This foot of a hand-tilted rotary table is keyed and bolted to machine tables with 16 mm T-slots and M14 bolts, resting on 240 × 200 mm at most, in coolant and chips. It carries a 175 mm wide head on two 22 mm pivots 65 mm above the machine table, a 50 mm disc squeezes each side with 20 kN to hold 150 Nm, and a 1.5 mm index plate reads a 52 mm scale ring on the left. From the tilt axis, the head's back lies 17 mm below when level and 17 mm behind when upright, its lower end, under 125 mm wide, stands 45 mm down when upright, from 17 mm behind to 29 mm in front, its back corner swings on a 48 mm radius and its platter comes down to 43 mm; both positions must repeat on M8 stops, with 20 kg of work centred 159 mm in front when upright; 600 a year.

Plate, lugs and stop block are one sand casting in iron, because a pattern pays at 600 a year. Square walls and sharp corners wouldn't mould cleanly, so the cast walls of lugs and block have 1.5° of draft and meet the plate in 3 mm radii. The plate's four sides are milled square, together with the lugs' outer faces, which takes their draft off.

The plate is 20 mm thick, so its top lies 45 mm below the axis and the platter clears it by 2 mm. The head's corner dips 3 mm lower, into a trough 5 mm deep.

Both 20 mm lugs are bored in one line. Each widens from a 26 mm radius round the pivot to a root 140 mm long, in the plane of the tilting moment. Draft would tilt the faces that are squeezed, so the inner walls are cast 2 mm proud at the crown and milled flat to 27 mm below the axis, 1 mm past the scale ring. Under these seats the lugs are up to 24 mm thick, and the head's body, 156 mm wide, passes them with 6 mm on each side.

The level stops stand 76 mm behind the axis and share 150 Nm / 76 mm = 2 kN. The upright stop goes through the block 35 mm below the axis, where the work alone puts 196 N × 159 / 35 = 0.9 kN. The block's back is milled square for the stop's nut. Its front stands 4 mm behind the trough, of which draft and radius take 3.4 mm.

Key groove, bolt hole and open bolt slot share the centreline, so one machine slot is enough. The nut seats are sunk 8 mm, which leaves 36 mm under the level head.

The model, in CadQuery:

```python
"""Base. The origin is on the sole, at the middle of the front edge; y runs to the back, z up. The tilt axis lies at y = 44, z = 65."""

import cadquery as cq
from math import atan2, acos, cos, degrees, hypot, radians, sin, tan

BASE_W, BASE_L, BASE_T = 215, 180, 20
LUG_T, LUG_R, LUG_HEEL, RIB_H = 20, 26, 140, 21
LUG_X = BASE_W / 2 - LUG_T
PIVOT_Y, PIVOT_H = 44, 65
TROUGH_W, TROUGH_L, TROUGH_Y, TROUGH_DEEP, TROUGH_R = 140, 52, 39, 5, 11  # the housing's end swings and stands clear of the base
KEY_W, GROOVE_DEEP = 16, 4  # keys for a machine's T-slot 16
KEY_YS = (PIVOT_Y, 135)
BOLT_W, BOLT_YS = 17, (95, 165)  # hole and slot for M14 T-bolts
BOLT_SEAT, BOLT_SINK = 38, 8  # their nuts are sunk, for room under the level housing
LEVEL_AT = [(-35, 120), (35, 120)]
BLOCK_AT, BLOCK_W, BLOCK_T, BLOCK_H, UPRIGHT_Z = (45, 76), 20, 14, 40, 30  # holds the screw that sets the table upright
DRAFT, CAST_R = 1.5, 3  # of the cast walls, and of their corners at the plate
SEAT_Z, SEAT_STOCK = 38, 2  # the lugs' inner faces are milled down to here, and so deep at the crown
NUT_Y, NUT_Z = 82, 22  # the block's back is milled to here for the stop's nut, and down to here
INDEX_L = 12
INDEX_W = 15
INDEX_T = 1.5
INDEX_GAP = 0.5
RIVET_GAP = 8
RIVET_DEEP = 5
PIVOT_D = 22
INDEX_Z = PIVOT_H + LUG_R - INDEX_T
UP = (True, True, False)


def polar(r, angle):
    return r * cos(radians(angle)), r * sin(radians(angle))


def drilled(d, depth):
    """A blind hole down from z = 0. It ends in the drill's point."""
    return (
        cq.Workplane("XZ")
        .polyline([(0, 0), (d / 2, 0), (d / 2, -depth), (0, -depth - d / 2 / tan(radians(70)))])
        .close()
        .revolve(360, (0, 0, 0), (0, 1, 0))
    )


def lug_tangent(y, side):
    """Where the slope from the rib's top at y meets the lug's crown."""
    away = (y - PIVOT_Y, RIB_H - PIVOT_H)
    dy, dz = polar(LUG_R, degrees(atan2(away[1], away[0]) + side * acos(LUG_R / hypot(*away))))
    return PIVOT_Y + dy, PIVOT_H + dz


def lugs():
    """Plate and lugs by their outline, still solid between the lugs."""
    front, back = lug_tangent(0, -1), lug_tangent(LUG_HEEL, 1)
    return (
        cq.Workplane("YZ", origin=(-BASE_W / 2, 0, 0))
        .moveTo(*front)
        .lineTo(0, RIB_H)
        .lineTo(0, 0)
        .lineTo(BASE_L, 0)
        .lineTo(BASE_L, RIB_H)
        .lineTo(LUG_HEEL, RIB_H)
        .lineTo(*back)
        .threePointArc((PIVOT_Y, PIVOT_H + LUG_R), front)
        .close()
        .extrude(BASE_W)
        .edges(cq.selectors.NearestToPointSelector((0, LUG_HEEL, RIB_H)))
        .fillet(CAST_R)
    )


def cast_wall(z):
    """How far from the middle a lug's inner wall is cast at height z."""
    return LUG_X - SEAT_STOCK - (PIVOT_H + LUG_R - z) * tan(radians(DRAFT))


INDEX_PLACE = (-LUG_X - INDEX_GAP - INDEX_L / 2, PIVOT_Y, INDEX_Z)
RIVETS = [(-1.5, side * RIVET_GAP / 2, 0) for side in (-1, 1)]

# The room for the head: drafted walls with radii at the plate, and the milled seats above them
wall = [(cast_wall(BASE_T), BASE_T), (cast_wall(SEAT_Z), SEAT_Z), (LUG_X, SEAT_Z), (LUG_X, 2 * PIVOT_H)]
room = (
    cq.Workplane("XZ", origin=(0, 2 * BASE_L, 0))
    .polyline([*wall, *[(-x, z) for x, z in reversed(wall)]])
    .close()
    .extrude(3 * BASE_L)
    .edges("|Y and <Z")
    .fillet(CAST_R)
)
base = lugs().cut(room)
base = base.cut(
    cq.Workplane("YZ").moveTo(PIVOT_Y, PIVOT_H).circle(PIVOT_D / 2).extrude(BASE_W, both=True)
)

spread = 2 * BLOCK_H * tan(radians(DRAFT))  # BLOCK_W and BLOCK_T are the block's size at its top
block = (
    cq.Workplane()
    .placeSketch(cq.Sketch().rect(BLOCK_W + spread, BLOCK_T + spread).vertices().fillet(CAST_R))
    .extrude(BLOCK_H, taper=DRAFT)
    .translate((*BLOCK_AT, 0))
)
block_foot = cq.selectors.BoxSelector(
    (BLOCK_AT[0] - BLOCK_W, BLOCK_AT[1] - BLOCK_T, BASE_T - 1),
    (BLOCK_AT[0] + BLOCK_W, BLOCK_AT[1] + BLOCK_T, BASE_T + 1),
)
upright_screw = (
    cq.Workplane("XZ", origin=(*BLOCK_AT, UPRIGHT_Z)).circle(8 / 2).extrude(BLOCK_T, both=True)  # M8
)
nut_seat = cq.Workplane(origin=(BLOCK_AT[0], NUT_Y, NUT_Z)).box(
    2 * BLOCK_W, BLOCK_T, BLOCK_H, centered=(True, False, False)
)
base = base.union(block).edges(block_foot).fillet(CAST_R)
base = base.cut(upright_screw).cut(nut_seat)

trough = (
    cq.Workplane(origin=(0, TROUGH_Y, BASE_T - TROUGH_DEEP))
    .box(TROUGH_W, TROUGH_L, TROUGH_DEEP, centered=UP)
    .edges("|Z")
    .fillet(TROUGH_R)
)
base = base.cut(trough)

for width, depth in ((BOLT_SEAT, BOLT_SINK), (BOLT_W, BASE_T)):
    base = base.cut(
        cq.Workplane(origin=(0, 0, BASE_T))
        .moveTo(0, BOLT_YS[0])
        .circle(width / 2)
        .moveTo(0, BASE_L)
        .slot2D(2 * (BASE_L - BOLT_YS[1]) + width, width, 90)
        .extrude(-depth)
    )

base = base.cut(cq.Workplane().box(KEY_W, 2 * BASE_L, GROOVE_DEEP, centered=UP))
base = base.cut(
    cq.Workplane().pushPoints([(0, y) for y in KEY_YS]).circle(5 / 2).extrude(BASE_T)  # M5
)
base = base.cut(cq.Workplane().pushPoints(LEVEL_AT).circle(8 / 2).extrude(BASE_T))  # M8

base = base.cut(
    cq.Workplane(origin=INDEX_PLACE).box(INDEX_L + 2 * INDEX_GAP, 2 * INDEX_W, 2 * INDEX_T, centered=UP)
)
for rivet in RIVETS:
    base = base.cut(drilled(2, RIVET_DEEP).translate(INDEX_PLACE).translate(rivet))

result = base
```
